Three button cells lie in a row in a toy and are pushed in from below. A contact at each end of the row has to press on them and take a soldered lead.

Datum: middle of the row, x along it, z up from the cells' axis.

- Cells: 11.6 mm across, 5.0 to 5.4 mm thick each, so the row's ends lie 7.5 to 8.1 mm from the middle.
- The bay ends at x = 10.2. Its roof's upper face is at z = 7.3, with a window from x = 7.7 to 10.2, 4.3 mm wide.
- On the roof at x = 5.3 stands a plastic peg, 1.6 mm thick, melted over afterwards to a head 2.9 mm wide.
- In the middle of the roof, at x = 0, stands a screw column, 6.7 mm across at its foot.
- The lead is soldered on before fitting, beside the peg and clear of that head.
- Current: up to 0.15 A.
- The same contact serves both ends; 200,000 a year.

One strip can be spring, terminal and mounting foot at once. I stamp it from 301 spring steel, 0.15 mm thick, form it and plate it with nickel, because bare stainless is hard to solder.

The foot lies on the roof with a 1.75 mm hole over the peg. A cross tag, 3.8 × 9 mm, reaches out to both sides, so the lead sits about 3.5 mm from the peg, clear of its melted head. It also lets one piece serve either end.

From the foot a leaf 4 mm wide turns down through the window by 103° and leans in toward the cells. A knee touches the end cell near its middle. Below it the tip bends away again by 55°, which makes a lead-in for cells coming from below. The leaf is bent 12° further than it sits, so that it follows the row when the cells are thin. Contact force is still to be measured.

The part in CadQuery (millimetres):

```python
"""Cell contact, drawn as it sits against cells 5.4 thick; before fitting, its first bend is 115°, not 103°.

The origin is the peg's axis on the roof's upper face: x = 5.3, z = 7.3 from the middle of the row.
"""

import math
import cadquery as cq

CELL_H = 5.4
CELLS = 3
CONTACT_T = 0.15
CONTACT_W = 4
CONTACT_X = 5.3
CONTACT_HOLE_D = 1.75
CONTACT_FOOT, CONTACT_TAG, CONTACT_TIP, CONTACT_BENDS = 3.5, (3.8, 9), 2.3, ((103, 0.6), (55, 1))  # bends: angle and inner radius


def contact_leaf():
    """The straight between the contact's two bends, such that its knee lies on the cell."""
    (down, r1), (_, r2) = ((math.radians(a), r + CONTACT_T / 2) for a, r in CONTACT_BENDS)
    knee = CELLS * CELL_H / 2 - CONTACT_X + CONTACT_T / 2
    return (CONTACT_FOOT + r1 * math.sin(down) - r2 * (1 - math.sin(down)) - knee) / -math.cos(down)


def chord(radius, angle, direction):
    """The step from end to end of a bend of the given angle, along the given direction."""
    length = 2 * radius * math.sin(math.radians(angle / 2))
    return length * math.cos(math.radians(direction)), length * math.sin(math.radians(direction))


(down, r1), (back, r2) = CONTACT_BENDS
leaf = contact_leaf()
strip = (
    cq.Workplane("XZ")
    .moveTo(0, CONTACT_T)
    .lineTo(CONTACT_FOOT, CONTACT_T)
    .tangentArcPoint(chord(r1 + CONTACT_T, down, -down / 2))
    .polarLine(leaf, -down)
    .tangentArcPoint(chord(r2, back, back / 2 - down))
    .polarLine(CONTACT_TIP, back - down)
    .polarLine(CONTACT_T, back - down - 90)
    .polarLine(CONTACT_TIP, back - down + 180)
    .tangentArcPoint(chord(r2 + CONTACT_T, back, back / 2 - down + 180))
    .polarLine(leaf, 180 - down)
    .tangentArcPoint(chord(r1, down, 180 - down / 2))
    .lineTo(0, 0)
    .close()
    .extrude(CONTACT_W / 2, both=True)
)
# solder tags
tags = cq.Workplane("XY").box(*CONTACT_TAG, CONTACT_T, centered=(True, True, False)).edges("|Z").fillet(0.5)
hole = cq.Workplane("XY").circle(CONTACT_HOLE_D / 2).extrude(CONTACT_T)

result = strip.union(tags).cut(hole)
```
